Fixed centre of a tiny brushless motor whose rotor turns round the outside. Heights are in mm from the mounting face.
- Three M1.4 screws come up through the frame on a 6.6 circle and stand 1.0 above the face.
- Two ball bearings, 4 outside, 1.5 bore and 1.2 wide, carry the shaft. The rotor's shim rests on the upper one at 4.9, and its retaining washer runs just under the lower one at 0.
- The stator core has a 4.74 bore and is bonded on. It occupies 2.05 to 4.15, and its coils hang down to 1.55.
- The rotor's magnets turn at 10.24 inside diameter, from 2.05 up.
- The propeller pulls up with 0.6 N, and the torque is 2.4 mN m.
- Dry air, frequent crashes, and every tenth of a gram counts.
- Yearly need: 12,000.

The bearings must share one axis, so the base is turned from 7075-T6 bar. The shoulder between the seats means boring them from opposite ends, and a collet holds the piece true for the lower one.

The tube is 4.7 mm outside, which leaves 0.02 mm for glue under the core. Each bearing pocket finishes at 3.99 mm for a light press and is 1.2 mm deep, so the bearings end flush at 0 and 4.9 mm. Between them the bore narrows to 3.4 mm and gives both a shoulder. A 0.05 mm undercut clears the bearing's corner and leaves about 0.3 mm of wall.

A 5.1 mm step sets the core at 2.05 mm. The flange is 1.3 mm thick: it gives the screws 1.0 mm of thread and stays 0.25 mm under the coils. Three scallops take away the metal between the screws. It is tumbled and anodised. Half of the 0.01 mm film grows outward, which closes each pocket by 0.01 mm and would double the press, so the pockets are bored to 4.00 mm beforehand; the model shows the finished size.

The model, in FreeCAD:

```python
"""Motor base."""

import FreeCAD as App
import Part
from FreeCAD import Vector

SCREW_D = 1.4
MOTOR_PCD = 6.6
BASE_D, BASE_T, SCALLOP_R, SCALLOP_AT = 10.4, 1.3, 3.5, 6.6
TUBE_D, TUBE_H, SHOULDER_D, TUBE_BORE = 4.7, 4.9, 5.1, 3.4
BEARING_D, BEARING_W, BEARING_PRESS = 4, 1.2, 0.01  # 681X
RELIEF, RELIEF_L = 0.05, 0.35  # undercut that clears the bearing's corner
STATOR_Z = 2.05
EDGE = 0.1


def turned(*points):
    """A solid of revolution about z from its half section (radius, height)."""
    outline = [Vector(-r, 0, z) for r, z in points]
    face = Part.Face(Part.makePolygon(outline + outline[:1]))
    return face.revolve(Vector(0, 0, 0), Vector(0, 0, 1), 360)


def make_motor_base():
    seat, bore, tube, lead = (BEARING_D - BEARING_PRESS) / 2, TUBE_BORE / 2, TUBE_D / 2, EDGE
    pocket = [(seat + lead, 0), (seat, lead), (seat, BEARING_W - RELIEF_L), (seat + RELIEF, BEARING_W - RELIEF_L + 3 * RELIEF), (seat + RELIEF, BEARING_W), (bore, BEARING_W)]
    base = turned((seat + lead, 0), (BASE_D / 2, 0), (BASE_D / 2, BASE_T), (SHOULDER_D / 2, BASE_T), (SHOULDER_D / 2, STATOR_Z), (tube, STATOR_Z), (tube, TUBE_H - lead), (tube - lead, TUBE_H),
                  *[(r, TUBE_H - z) for r, z in pocket], *pocket[:0:-1])
    scallop = Part.makeCylinder(SCALLOP_R, BASE_T, Vector(SCALLOP_AT, 0, 0))
    screw = Part.makeCylinder(SCREW_D / 2, BASE_T, Vector(MOTOR_PCD / 2, 0, 0))
    cuts = []
    for angle in (0, 120, 240):
        cuts.append(scallop.rotated(Vector(0, 0, 0), Vector(0, 0, 1), angle + 60))
        cuts.append(screw.rotated(Vector(0, 0, 0), Vector(0, 0, 1), angle))
    return base.cut(cuts)


result = make_motor_base()
Part.show(result)
```
